- Pushes six 8 mm balls outward to lock a tool to a robot, and must keep it locked if the air fails.
- z is given with the cam drawn back; it moves toward negative z.
- Stroke: locked at 9.5 mm, 10.8 mm at most, driven with 874 N.
- Balls: spaced every 60°, centres at z = −5.45. Drawn back, their centres must be able to sink within 17.5 mm of the axis without falling in. Locked, they stand at 19.55 mm, each needing 470 N outward. A loaded ring pushes them inward again.
- Guide: hardened 32 mm bore, closed by a web at z = 7.9. A bush of 16.8 mm hangs from the web to z = 4.
- Piston stem: 10.98 mm tip ending at z = 0.8, with an M5 thread for a 12 mm countersunk screw.
- Lower limit when drawn back: z = −3.7, as a tool's spigot may reach up to z = −14.5 under the cam.
- Air must not be trapped behind it.
- Greased, friction about 0.07; 600 a year.

The balls touch at points with some 530 N each, so the cam is as hard as they are: 100Cr6 at 62 HRC. It is turned and milled soft, hardened, then its whole flank and its socket are ground in one holding.

A plain 12° cone would need 11 mm of stroke for the balls' 2.4 mm. A 25° entry cone therefore moves them out quickly, and a 12° cone locks: 874 / 6 / tan 16° = 508 N per ball, above the 470 N needed.

Between the two is a ridge with a 20° back slope. Without air the balls push the cam back until they lie behind this ridge, and there it stays.

The 27.8 mm nose lets the balls sink to 17.2 mm. A 31.95 mm land at the back runs in the bore and takes side thrust. A 23 mm recess clears the bush, and a 3 mm hole vents the room behind.

The contact stress, an estimated 4.7 GPa at 5.5 bar, is to be tested for wear.

The part in FreeCAD (millimetres):

```python
"""Cam."""

import math
import FreeCAD as App
import Part
from FreeCAD import Vector

LEAD_IN = 0.3
CLEAR_D = {3: 3.4, 4: 4.5, 5: 5.5}
BOSS_BORE = 32
WEB_Z, WEB_FILLET = 7.9, 0.5
BUSH_Z = 4
CAM_Z, CAM_FACE_D, CAM_NOSE, CAM_SINK_D = -3.3, 27.8, 1, 12.4  # its nose lets the balls sink well inside the boss
ENTRY_H, ENTRY_ANGLE, CONE_ANGLE = 3.5, 25, 12
RIDGE_H, RIDGE_ANGLE = 1.55, 20  # if the air fails, the balls lie 0.25 deep behind the ridge and hold the cam
CREST_BLEND, WAIST_BLEND = 2, 1
CAM_R, CAM_BACK, CAM_EDGE = (BOSS_BORE - 0.05) / 2, WEB_Z - 0.1, 0.4  # the land takes the balls' side thrust
CAM_ROOM_D, CAM_ROOM_Z = 23, BUSH_Z - 0.3  # clears the stem bush
VENT_R, VENT_ANGLE, VENT_D = 9.3, 180, 3  # vents the room behind the cam
CAM_H = CAM_BACK - CAM_Z
CREST_R, CREST_Z = CAM_FACE_D / 2 + ENTRY_H * math.tan(math.radians(ENTRY_ANGLE)), CAM_Z + ENTRY_H
WAIST_R, WAIST_Z = CREST_R - RIDGE_H * math.tan(math.radians(RIDGE_ANGLE)), CREST_Z + RIDGE_H
LAND_Z = WAIST_Z + (CAM_R - WAIST_R) / math.tan(math.radians(CONE_ANGLE))
STEM_Z = 0.8
CAM_SOCKET_D = 11
CAM_SCREW_M = 5


def polar(radius, angle, z=0):
    return Vector(radius * math.cos(math.radians(angle)), radius * math.sin(math.radians(angle)), z)


def section(points):
    """Half a section through Z, from (radius, z) corners."""
    corners = [Vector(r, 0, z) for r, z in points]
    return Part.Face(Part.makePolygon(corners + corners[:1]))


def circle_at(part, radius, z):
    return [e for e in part.Edges if isinstance(e.Curve, Part.Circle)
            and math.hypot(e.Curve.Radius - radius, e.Curve.Center.z - z) < 0.01]


def cam_flank():
    """The corners of the cam's working outline, from its face to its back."""
    return [(CAM_FACE_D / 2, CAM_Z), (CREST_R, CREST_Z), (WAIST_R, WAIST_Z), (CAM_R, LAND_Z),
            (CAM_R, CAM_BACK - CAM_EDGE), (CAM_R - CAM_EDGE, CAM_BACK)]


hole, socket, room = CLEAR_D[CAM_SCREW_M] / 2, CAM_SOCKET_D / 2, CAM_ROOM_D / 2
cam = section([
    (CAM_SINK_D / 2, CAM_Z), *cam_flank(), (room, CAM_BACK), (room, CAM_ROOM_Z), (socket + LEAD_IN, CAM_ROOM_Z),
    (socket, CAM_ROOM_Z - LEAD_IN), (socket, STEM_Z), (hole, STEM_Z), (hole, CAM_Z + CAM_SINK_D / 2 - hole),
]).revolve(Vector(0, 0, 0), Vector(0, 0, 1), 360)
for corner, radius in zip(cam_flank(), (CAM_NOSE, CREST_BLEND, WAIST_BLEND)):
    cam = cam.makeFillet(radius, circle_at(cam, *corner))
cam = cam.makeFillet(WEB_FILLET, circle_at(cam, room, CAM_ROOM_Z) + circle_at(cam, socket, STEM_Z))
cam = cam.cut(Part.makeCylinder(VENT_D / 2, CAM_H, polar(VENT_R, VENT_ANGLE, CAM_Z)))

result = cam
Part.show(result)
```
